Design the left of two soft keys above the pipette's joystick. The thumb presses it and it works a small switch on the board below.

The datum is the joystick's axis at the shell's outer face. The key's opening lies between two arcs: radius 24.6 mm about a point 4 mm below the axis, and radius 39.7 mm about a point 13 mm below it. It runs from 2.0 to 17.5 mm left of the centre line, with 1.4 mm corners. The shell's underside is 2.9 mm down.

The switch's plunger is 2 mm across, 9.7 mm left and 22.2 mm up, with its top 6.5 mm below the face. It clicks at 2.6 N, moves 0.25 mm and returns by itself; allow 3 N. The shell must never hold it down. The key goes in from inside and can't be allowed to fall out. Expect 70% ethanol on it and 5,000 a year.

The switch supplies both click and return, so the key needs no spring of its own. It is one PC-ABS moulding that rests on the plunger and is kept in by the shell.

Its outline stays 0.2 mm inside the opening all round, and it stands at least 1.3 mm above the shell so that a thumb can find it. The top edge has a 0.6 mm radius.

A 1 mm flange keeps it from falling out. Along the two curved edges it reaches 0.7 mm under the shell. It lies 0.3 mm below the shell's underside: with no gap there, a slightly thick flange would keep the switch pressed.

The stem stands under the middle of the key, straight over the plunger, so a press tips the key as little as possible. It is 2.2 mm across and narrows to just over the plunger's 2 mm. The rest is hollow, with 1.2 mm walls and a 1.4 mm roof, because a solid block would sink as it cooled. Everything opens along the press direction, in a two-plate mould.

CAD program (CadQuery, mm):

```python
"""Left key."""

from math import radians, tan
import cadquery as cq

DRAFT = 0.6
CEILING = -2.9
KEY_X = (2.2, 17.3)
KEY_INNER = (-4, 24.8)
KEY_OUTER = (-13, 39.5)
KEY_TOP = 1.3
SWITCH_AT = (9.7, 22.2)
SWITCH_H = 2.5
KEY_FLANGE = CEILING - 0.3  # the play keeps the shell from holding a switch down
BOARD_T = 1
MAIN_Z = -10


def turned(*points):
    """An outline of (r, z) points, turned about Z."""
    return cq.Workplane("XZ").polyline(points).close().revolve(360, (0, 0), (0, 1))


def peg(d, start, end, draft=DRAFT):
    """A round boss or hole along Z, d across at start, that narrows toward end."""
    return turned((0, start), (d / 2, start), (d / 2 - abs(end - start) * tan(radians(draft)), end), (0, end))


def key_outline(way, grow=0, ends=None):
    """The right (1) or left (-1) key: a piece of the ring round the joystick."""
    ends = grow if ends is None else ends
    return (
        cq.Sketch()
        .push([(0, KEY_OUTER[0])])
        .circle(KEY_OUTER[1] + grow)
        .reset()
        .push([(0, KEY_INNER[0])])
        .circle(KEY_INNER[1] - grow, mode="s")
        .reset()
        .push([(way * sum(KEY_X) / 2, 20)])
        .rect(KEY_X[1] - KEY_X[0] + 2 * ends, 30, mode="i")
        .reset()
        .vertices()
        .fillet(max(1.2 + ends, 0.5))
        .reset()
    )


def key_block(way, low, high, inset):
    """The key's outline, inset, from low to high with a slight lean."""
    return (
        cq.Workplane("XY", origin=(0, 0, low))
        .placeSketch(
            key_outline(way, -inset),
            key_outline(way, -inset - 0.08).moved(cq.Location(cq.Vector(0, 0, high - low))),
        )
        .loft()
    )


way = -1

key = (
    cq.Workplane("XY", origin=(0, 0, KEY_FLANGE))  # flange under the shell
    .placeSketch(key_outline(way, 0.9, ends=0.3))
    .extrude(-1)
    .union(key_block(way, KEY_FLANGE, KEY_TOP, 0))
    .cut(key_block(way, KEY_FLANGE - 1, KEY_TOP - 1.4, 1.2))
    .faces(">Z")
    .edges()
    .fillet(0.6)
)

stem = peg(2.2, KEY_TOP - 1, MAIN_Z + BOARD_T + SWITCH_H)
result = key.union(stem.translate((way * SWITCH_AT[0], SWITCH_AT[1], 0)))
```
